- Keeps two bare 96 V conductors apart from each other and from the aluminium plate below them, even if a lug turns or a tool is dropped.
- Datum: centre of the plate's top face.
- Conductors: 192 x 24 mm each, lengthwise along x, centred at y = ±24. Their undersides must lie 17 mm above the plate, and 15 mm of that is their insulators.
- Insulators: 20 mm across, at x ±68, y ±24, held by M6 screws from under the plate.
- Lug barrels on the conductors are sleeved and reach 32 mm above the plate. Those at the conductors' ends point outward, to x ±113.
- A second plate lies 58 mm above the first.
- Leads pass round both ends of the piece, and cross y = 0 beyond x ±130.
- 60 a year, in a closed, warm space with vibration.

One piece is meant for both jobs: a 2 mm base under the conductors and a 3 mm wall between them. The base is 200 x 76 mm, so it reaches 4 mm past the conductors' ends and 2 mm past their outer edges. The wall is 36 mm high from the plate, 4 mm above the highest lug barrel, and leaves 22 mm under the upper plate for leads that cross.

The wall is 232 mm long, to x ±116, which is 3 mm past the tips of the end lugs. If it were only as long as the base, it would end 13 mm before them: two that turn could swing round it to within 2 mm of each other, and a tool could lie across both, with only their sleeves between. Its ends stand 16 mm past the base, and stay 14 mm clear of where the leads cross.

The base ends 2 mm outside the conductors, so a tool that leans on a conductor's outer edge touches the plate. A wider base would not cure that. The conductors' designer is asked for a shrink sleeve on each 24 x 6 mm conductor, cut away only at its lugs and insulators, and an insulating cap over each lug and screw head. Until these are fitted, a dropped tool can still join a conductor to the plate.

The insulators' own screws pass through four 6.6 mm holes and clamp the base, so it needs no fixings. The wall's top corners are rounded to 6 mm where leads bend round them.

PA12 insulates and is tough enough for thin walls. Sixty a year would not repay a mould, so it is printed from powder, standing on its base.

CAD program (OpenSCAD, mm):

```openscad
// Bus barrier.

$fn = 96;

BOTH = [1, -1];
CLEAR_M6 = 6.6;  // ISO 273 medium
BUS_Y = 24;
BUS_POST_X = 68;
// under the bars; between them, and past the tips of their end lugs
BARRIER = [200, 76, 2];
BARRIER_WALL = [232, 3, 36];
CORNER_R = 6;
eps = 0.01;

BUS_POST_AT = [for (t = BOTH, s = BOTH) [s * BUS_POST_X, t * BUS_Y]];

// Round holes through a plate of thickness h.
module pierce(d, places, h) {
    for (p = places)
        translate([p[0], p[1], -eps])
            cylinder(d = d, h = h + 2 * eps);
}

module base() {
    difference() {
        linear_extrude(BARRIER[2])
            offset(r = CORNER_R)
                square([BARRIER[0] - 2 * CORNER_R, BARRIER[1] - 2 * CORNER_R], center = true);
        pierce(CLEAR_M6, BUS_POST_AT, BARRIER[2]);
    }
}

// Upright wall, its two top corners rounded.
module wall() {
    rotate([90, 0, 0])
        linear_extrude(BARRIER_WALL[1], center = true)
            hull() {
                translate([-BARRIER_WALL[0] / 2, 0])
                    square([BARRIER_WALL[0], BARRIER_WALL[2] - CORNER_R]);
                for (s = BOTH)
                    translate([s * (BARRIER_WALL[0] / 2 - CORNER_R), BARRIER_WALL[2] - CORNER_R])
                        circle(CORNER_R);
            }
}

module barrier() {
    union() {
        base();
        wall();
    }
}

barrier();
```
